On the steel lid of a cart's battery box, this part is the face of the controls and must cover a radio receiver, 54 by 32 mm, that looks up through a window of 54.8 by 32.8 mm, without blocking its signal. From the receiver's centre, with x forward and y to the left, it must pass two 12 mm buttons at -12, 26 and -12, 56, two 8 mm lamps at 18, 58 and -19, 96, a 16 mm emergency stop button at 9, 86 and a 22 mm gauge at 0, 115, whose rims are up to 26 mm across and whose nuts tighten under the lid. Loads sweep past 7 mm above the lid, the stop button's head needs 4 mm of that, rain falls on it, and 120 are needed a year.

Metal would shut in the aerial, so the panel is plastic: black acrylic, laser-cut, which needs no tool at this volume. Plain black would be wrong behind the emergency stop, though: ISO 13850 asks for yellow behind its red head. So a yellow ring 32 mm across is printed round that hole; it shows 4 mm all round the button's 24 mm rim, and stays 1.4 mm clear of the gauge's. It is printed in UV-cured ink on a white base, since yellow alone turns dull on black, and this needs no tool either.

Height decides the thickness. Of the 7 mm free, the stop button takes 4, so a 2 mm sheet leaves 1 mm under a passing load. A sheet that thin wouldn't stand a blow on a button by itself, so it lies flat on the steel lid, glued down, and the lid takes the force.

It measures 66 by 158 mm. That overlaps the receiver's window by 5.6 mm at the sides and 3.6 mm at the end, enough for a glued seal against rain, and takes in the gauge's rim at the other end.

The six holes are 0.3 mm larger than their devices, so they line up with those in the lid. The corners are rounded to 3 mm so that they don't lift.

CAD program (CadQuery, mm):

```python
"""Panel. It lies on the lid, which bears a blow on the buttons, and covers the aerial's window.

The places below are in the cart's coordinates, x forward and y to the left. The solid's origin is the middle of the panel's underside, 59 mm to the left of the receiver's centre.
"""

import cadquery as cq

PANEL, PANEL_T, PANEL_AT = (66, 158), 2, (-302, -289)
BUTTONS, LAMPS, STOP_AT, GAUGE_AT = [(-314, -322), (-314, -292)], [(-284, -290), (-321, -252)], (-293, -262), (-302, -233)
BUTTON_D = 12
LAMP_D = 8
STOP_D = 16  # a yellow ring, 32 across, is printed on the top face round its hole
GAUGE_D = 22
PANEL_HOLES = [(at, d + 0.3) for spots, d in ((BUTTONS, BUTTON_D), (LAMPS, LAMP_D), ([STOP_AT], STOP_D), ([GAUGE_AT], GAUGE_D)) for at in spots]

panel = cq.Workplane("XY").box(*PANEL, PANEL_T, centered=(True, True, False)).edges("|Z").fillet(3)
for (x, y), d in PANEL_HOLES:
    hole = cq.Workplane("XY").center(x - PANEL_AT[0], y - PANEL_AT[1]).circle(d / 2).extrude(PANEL_T)
    panel = panel.cut(hole)

result = panel
```
